A crossbeam that feeds sheet stands on two linear rails, and this part joins it to the foot plate over one rail. Take y = 0 at the beam's middle and z = 0 on the foot plate. The beam is a box section 250 mm wide with its underside at z = 205. The foot plate is 100 mm wide, from y = −180 to 420. M8 cap screws with 13 mm heads, 43 mm long overall, hold it down to the rail's blocks at y = −145, −95, 335 and 385, each 25 mm to either side of the rail's middle; they must still come out. The part passes through a slot in a table, which leaves 30 mm on the inner side of the rail's middle and 65 on the outer. It carries about 4 kN of weight, and 2.1 kN sideways along the beam when the load accelerates. Stiffness decides the machine's accuracy. We make 240 a year, in a welding shop.

A single plate welded between beam and foot does this job. I flame cut it from 50 mm S235, which is as thick as the table slot sensibly allows: 5 mm stays free on its inner side.

The sideways push bends the plate across its thickness. Even at its narrowest, 280 mm at the top, I = 280 × 50³ / 12 = 2.9 million mm⁴. A push of 2.1 kN at 205 mm height then moves the top by less than 0.01 mm.

At the foot the plate runs from y = −80 to 320, between the two groups of screws. The nearest heads end at −88.5 and begin at 328.5, so they stay free. Higher up it reaches forward to −170, but over the screws its lower edge is at least 90 mm above the foot, so the 43 mm screws still lift out. The rear edge slopes from the long foot up to the beam.

No face is machined on the plate itself. It is stress relieved and painted with the welded beam.

The part in OpenSCAD (millimetres):

```openscad
// Beam leg.

$fn = 96;

RAIL_35_TOP = 55;
Y_RAIL_Z = 600;
BEAM_Z = 885;
BEAM_W = 250;

LEG_FOOT_Z = Y_RAIL_Z + RAIL_35_TOP;
LEG_FOOT_T = 25;
BEAM_LEG_T = 50;
INNER_R = 15;

high = BEAM_Z - LEG_FOOT_Z - LEG_FOOT_T;

// Side profile, with its one inner corner rounded
module profile() {
    offset(r = -INNER_R)
        offset(delta = INNER_R)
            polygon([
                [-80, 0],
                [320, 0],
                [320, 60],
                [BEAM_W / 2, high],
                [-BEAM_W / 2 - 30, high],
                [-170, high - 30],
                [-170, 110],
                [-80, 90]
            ]);
}

module leg() {
    rotate([90, 0, 90])
        linear_extrude(height = BEAM_LEG_T, center = true)
            profile();
}

leg();
```
